The tail of a small aeroplane sits on the end of its boom. This part is the upper body with the fixed fins; a keel and a removable cover close it from below. The datum is the boom's axis at its rear end.
- With the moving surfaces, it must act like at least 0.025 m² of level tail and 0.009 m² of upright fin, within 400 mm of width, and stay clear of grass.
- The boom is 16 mm across. A plywood plate, 28 x 23 x 3 mm, stands on it from 3.5 to 6.5 mm ahead of its end.
- Each moving surface hinges on 14 mm wide tape near the fin's lower skin. The hinge starts 30 mm out along the fin and 31.5 mm behind the datum, swept back 9.3 degrees, and turns 20 degrees each way.
- A servo of 23 x 9 x 17 mm lies on each hinge line, inboard, with its lead and plug. Its arm turns a 9 mm wide fitting on the surface's inner end.
- Each fin carries 7 N.
- 3,000 a year.

Two fins in a V give both areas with two surfaces instead of three. The required split sets their slope: at 32 degrees, 0.039 m² of fin counts as 0.028 m² level and 0.011 m² upright (cosine and sine squared). The tips rise away from the grass, and the width stays near 360 mm.

With its surface, each fin tapers from a 135 mm chord to 75 mm. It is thin, so a groove along it takes a 2.5 mm carbon rod for the bending.

I mould it in foam, parted along the fins' planes. Everything inside opens downward: the seats of boom, plate, rods and servos, and the well for the leads. One core forms them all, and the servos can be reached when the cover is off. Round the boom the body is hollowed to save weight, to a 4 mm roof (3.2 mm under the groove along its back) and thicker sides.

The fixed face of the hinge leans 5 degrees, as part of the room for the surface's upward swing.

CAD program (CadQuery, mm):

```python
"""V-tail. The origin is on the boom's axis, 696 mm ahead of its rear end; y points forward and z up. A station is a distance behind the origin."""

import math
import cadquery as cq

GLUE = 0.1  # bond line
SHUT_OFF = 5  # degrees off the pull, where a mould's cavity shuts on its core
FAR = 150  # how far a cut runs on past the piece
THIN_EDGE = 3
RUDDER_ORIGIN = (30, -727.5, -3.2)
RUDDER_SWEEP = 9.3
HINGE_GAP = 0.4
END_GAP = 2
HINGE_LEANS = (5, 17)  # of the fixed and the moving face of the hinge's groove
TAPE_W, TAPE_T = 14, 0.05
FITTING_W, FITTING_WALL, TENON_L = 9, 1.1, 4.5
RUDDER_ARM_SUNK = 2
SERVO_SIZE, SERVO_AXIS, SERVO_NECK = (23, 9, 17), 5.5, 6  # slim 9 g servo without lugs; it lies on the hinge line and drives the surface directly
ARM_T = 3.5
ARM_HUB = 6
BOOM_D = 16
BOOM_STATIONS = (360, 696)
TAIL_FORMER_STATION, TAIL_FORMER_SIZE = 689.5, (28, 23, 3)
DIHEDRAL = 32
KEEL_DROP, KEEL_CHEEKS = 9.1, (705, 740)  # the keel's cheeks cover the servos: how far under the fins' planes, and their stations
FIN_ROWS = [(12, 624, 759, 5.5, 5, 0, 0), (178, 709, 784, 3.6, 3.6, 0, 0)]
FIN_TIP_ROWS = [FIN_ROWS[1], (188, 714, 785, 3.5, 3.6, 0, 0), (197, 721, 787, 3.4, 3.5, 0, 0), (204, 732, 788, 3.1, 3.2, 0, 0), (208, 746, 788, 2.5, 2.6, 0, 0), (210, 762, 784, 1.4, 1.4, 0, 0)]
TAIL_ROWS = [(619, 12.5, 12, 12, 0), (626, 17, 16, 15, 2), (640, 20, 25, 17, 6), (665, 21, 32, 18, 8), (690, 24, 34, 18, 8), (712, 27, 33, 16, 8), (735, 21, 29, 12, 9),
             (755, 18, 23, 5, 10), (761, 11.5, 20, 2, 10), (768, 8.5, 17, -2, 10), (772, 4, 13.5, -6, 10)]  # station, half width, top, bottom, widest line
FIN_BLEND = [(16, 15), (23, 8.5), (30, 4), (38, 1.2), (48, -0.4)]  # place along the fin, and how much thicker its upper side is there
TAIL_SEAM_R, TAIL_SEAM_DEPTH = 1.6, 0.8  # the groove along the body's back
FIN_ROD_D, FIN_ROD_Z, FIN_ROD = 2.5, -1.3, ((26, -668), (182, -733))
TAIL_WALL, TAIL_CORE = 4, (14, (640, 686))  # half width and stations of the pocket round the boom
TAIL_WELL = (11.5, 736, 6)  # half width, end and depth of the room for the servos' leads
ACROSS = "XZ"  # its offsets are stations


def about(middle, size):
    return middle - size / 2, middle + size / 2


def slope(degrees):
    return math.tan(math.radians(degrees))


def pad(xs, ys, zs):
    """A block that spans xs, ys and zs."""
    spans = (xs, ys, zs)
    return cq.Workplane("XY", origin=tuple(sum(s) / 2 for s in spans)).box(*[abs(s[1] - s[0]) for s in spans])


def prism(points, zs, on):
    """A polygon drawn out between zs."""
    return cq.Workplane(on).workplane(offset=zs[0]).polyline(points).close().extrude(zs[1] - zs[0])


def groove(d, xs, on="YZ"):
    """A round-bottomed groove for a tube along the plane's normal, open downward."""
    return cq.Workplane(on).workplane(offset=xs[0]).center(0, -10).slot2D(20 + d, d, 90).extrude(xs[1] - xs[0])


def placed(part, frame):
    return cq.Workplane(obj=part.val().moved(frame))


def spaced(rows, count):
    """Rows at even steps, on curves that pass through the given ones without overshoot."""
    steps = [math.hypot(b[0] - a[0], max(abs(v - u) for u, v in zip(a[1:], b[1:]))) for a, b in zip(rows, rows[1:])]
    rates = [[(v - u) / h for u, v in zip(a, b)] for a, b, h in zip(rows, rows[1:], steps)]
    slopes = [rates[0], *([2 * p * q / (p + q) if p * q > 0 else 0 for p, q in zip(a, b)] for a, b in zip(rates, rates[1:])), rates[-1]]
    out = []
    for i in range(count):
        s, k = i * sum(steps) / (count - 1), 0
        while k < len(steps) - 1 and s > steps[k]:
            s, k = s - steps[k], k + 1
        t, h = s / steps[k], steps[k]
        out.append(tuple((1 + 2 * t) * (1 - t) ** 2 * a + t * (1 - t) ** 2 * h * p + t * t * (3 - 2 * t) * b + t * t * (t - 1) * h * q
                         for a, b, p, q in zip(rows[k], rows[k + 1], slopes[k], slopes[k + 1])))
    return out


def between(a, b, first):
    """The row on the straight line through rows a and b that starts with first."""
    return tuple(u + (v - u) * (first - a[0]) / (b[0] - a[0]) for u, v in zip(a, b))


def swell(u):
    """NACA four-digit thickness at the fraction u of the chord; 1 at its fullest."""
    return (0.2969 * math.sqrt(u) - 0.126 * u - 0.3516 * u**2 + 0.2843 * u**3 - 0.1036 * u**4) / 0.1


def foil(x, lead, trail, up, down, lead_rise=0, trail_rise=0, edge=THIN_EDGE):
    """A wing section across x."""
    def point(t):
        u = t * t
        half = (up if t > 0 else down) * swell(u) + u * edge / 2
        return cq.Vector(x, -lead - u * (trail - lead), lead_rise + u * (trail_rise - lead_rise) + math.copysign(half, t))

    points = [point(k / 10) for k in range(-10, 11)]
    skin = cq.Edge.makeSpline(points, parameters=list(range(len(points))))
    return cq.Wire.assembleEdges([skin, cq.Edge.makeLine(points[-1], points[0])])


def arch(y, half, high, power, base=0.0):
    """Points of a full arch across y that rises by high from base; its legs lean in."""
    lean = slope(2)
    quarter = [(math.cos(a) ** (2 / power), math.sin(a) ** (2 / power)) for a in (math.radians(d) for d in (0, 4, 13, 27, 45, 63, 80))]
    side = [((half - lean * abs(high) * v) * u, base + high * v) for u, v in quarter]
    return [(x, y, z) for x, z in side] + [(0, y, base + high)] + [(-x, y, z) for x, z in side[::-1]]


def oval(y, half, top, bottom, mid=0.0, powers=(2.2, 2.6)):
    """A closed section across y, widest at mid."""
    upper, lower = arch(y, half, top - mid, powers[0], mid), arch(y, half, -bottom - mid, powers[1], mid)
    points = [cq.Vector(*p) for p in (*lower[7:0:-1], *upper, *lower[-2:6:-1])]
    tangents = [cq.Vector(points[1].x, 0, 0)] * 2
    return cq.Wire.assembleEdges([cq.Edge.makeSpline(points, tangents=tangents, parameters=list(range(len(points))), scale=False)])


def fin_skin():
    panel = cq.Solid.makeLoft([foil(*row) for row in FIN_ROWS], True)
    tip = cq.Solid.makeLoft([foil(*row) for row in spaced(FIN_TIP_ROWS, 20)])
    return cq.Workplane(obj=panel).union(cq.Workplane(obj=tip))


def fin_blend():
    rows = [(between(*FIN_ROWS, x), more) for x, more in FIN_BLEND]
    return cq.Workplane(obj=cq.Solid.makeLoft([foil(x, lead + 2, trail - 1, up + more, down - 2, edge=2) for (x, lead, trail, up, down, *_), more in rows]))


def tail_skin():
    rows = spaced(TAIL_ROWS, 52)
    seam = cq.Solid.makeLoft([cq.Wire.makeCircle(TAIL_SEAM_R, cq.Vector(0, -station, top + TAIL_SEAM_R - TAIL_SEAM_DEPTH), cq.Vector(0, -1, 0))
                              for station, _, top, *_ in rows[3:-2]])
    skin = cq.Solid.makeLoft([oval(-station, *row) for station, *row in rows])
    return cq.Workplane(obj=skin).cut(cq.Workplane(obj=seam))


def fin_frame():
    return cq.Location(cq.Vector(0, 0, 0), cq.Vector(0, 1, 0), -DIHEDRAL)


def rudder_frame():
    return fin_frame() * cq.Location(cq.Vector(*RUDDER_ORIGIN), cq.Vector(0, 0, 1), -RUDDER_SWEEP)


def former_seat(station, size):
    return pad(about(0, size[0] + 2 * GLUE), (-station + GLUE, -station - size[2] - GLUE), about(0, size[1] + 2 * GLUE))


def behind_hinge(xs, lean, gap):
    """All that lies behind one face of the hinge's groove; lean and gap are + ahead of the hinge."""
    return prism([(gap, -20), (gap, 0), (gap + 30 * slope(lean), 30), (-80, 30), (-80, -20)], xs, "YZ")


def tape_land(xs):
    return pad(xs, about(0, TAPE_W + 1), (TAPE_T / 2, -5))


def servo_face(sunk):
    """Where the top of a servo's case lies along the hinge."""
    return sunk - ARM_T - SERVO_NECK


def servo_pocket(sunk):
    """Open downward: room for the case, its neck and the fitting's hub."""
    face, (length, thick, high) = servo_face(sunk), SERVO_SIZE
    case = pad((face + GLUE, face - high - GLUE), (-SERVO_AXIS - GLUE, length - SERVO_AXIS + GLUE), (thick / 2 + GLUE, -thick / 2 - GLUE))
    return case.union(groove(ARM_HUB + 2 * FITTING_WALL + 1, (face, FITTING_W - TENON_L + 1)))


def fin_rod_plane():
    """Across a fin's rod at its inner end; x is level."""
    inner, outer = (cq.Vector(*(fin_frame() * cq.Location(cq.Vector(x, y, FIN_ROD_Z))).toTuple()[0]) for x, y in FIN_ROD)
    return cq.Plane(inner, cq.Vector(0, 0, 1).cross(outer - inner), outer - inner)


def under_vee(drop):
    """All that lies under both fins' planes, lowered by drop."""
    half = [(drop / slope(DIHEDRAL), 0), (2 * FAR, 2 * FAR * slope(DIHEDRAL) - drop), (2 * FAR, -FAR)]
    return prism([*half, *[(-x, z) for x, z in half[::-1]]], (TAIL_ROWS[0][0] - 60, TAIL_ROWS[-1][0] + 80), ACROSS)


def under_seam():
    """What belongs to the keel."""
    (front, rear), lean = KEEL_CHEEKS, FAR * slope(SHUT_OFF)
    cheeks = prism([(-front, -FAR / 2), (-front, 0), (-front - lean, FAR), (-rear + lean, FAR), (-rear, 0), (-rear, -FAR / 2)], about(0, FAR), "YZ")
    return under_vee(KEEL_DROP).intersect(cheeks).union(pad(about(0, FAR), (-TAIL_ROWS[0][0] + 5, -front), (0, -FAR / 2)))


def tail_room():
    """The inside of the body's skin."""
    return cq.Workplane(obj=cq.Solid.makeLoft([oval(-station, half - TAIL_WALL, top - TAIL_WALL, bottom - TAIL_WALL, mid)
                                               for station, half, top, bottom, mid in spaced(TAIL_ROWS[1:8], 14)]))


def tail_cells():
    return (
        pad(about(0, 2 * TAIL_CORE[0]), [-station for station in TAIL_CORE[1]], about(0, FAR))
        .union(pad(about(0, 2 * TAIL_WELL[0]), (-BOOM_STATIONS[1], -TAIL_WELL[1]), (0, FAR)))
        .intersect(tail_room())
    )


def tail_body():
    """The body with both fins, and the room in it for boom, servos and leads."""
    hinge = rudder_frame()
    clearance = placed(behind_hinge((-END_GAP - 0.3, 2 * FAR), HINGE_LEANS[0], HINGE_GAP), hinge)
    fin = (
        placed(fin_skin(), fin_frame())
        .union(placed(fin_blend(), fin_frame()))
        .cut(placed(behind_hinge((-FAR, 2 * FAR), HINGE_LEANS[0], HINGE_GAP + 0.05), hinge))
        .cut(placed(tape_land((FITTING_W, 2 * FAR)), hinge))
        .cut(groove(FIN_ROD_D + 2 * GLUE, (-0.5, math.dist(*FIN_ROD) + 0.5), fin_rod_plane()))
    )
    pocket = placed(servo_pocket(RUDDER_ARM_SUNK), hinge)
    front = TAIL_ROWS[0][0] - 1
    boom = cq.Workplane(ACROSS).workplane(offset=front).circle(BOOM_D / 2 + GLUE).extrude(BOOM_STATIONS[1] - front)
    return (
        tail_skin()
        .cut(clearance)
        .cut(clearance.mirror("YZ"))
        .union(fin)
        .union(fin.mirror("YZ"))
        .cut(pocket)
        .cut(pocket.mirror("YZ"))
        .cut(boom)
        .cut(pad(about(0, 2 * TAIL_WELL[0]), (-BOOM_STATIONS[1], -TAIL_WELL[1]), about(0, 2 * TAIL_WELL[2])))
        .cut(tail_cells())
        .cut(former_seat(TAIL_FORMER_STATION, TAIL_FORMER_SIZE))
    )


def make_v_tail():
    return tail_body().cut(under_seam())


result = make_v_tail()
```
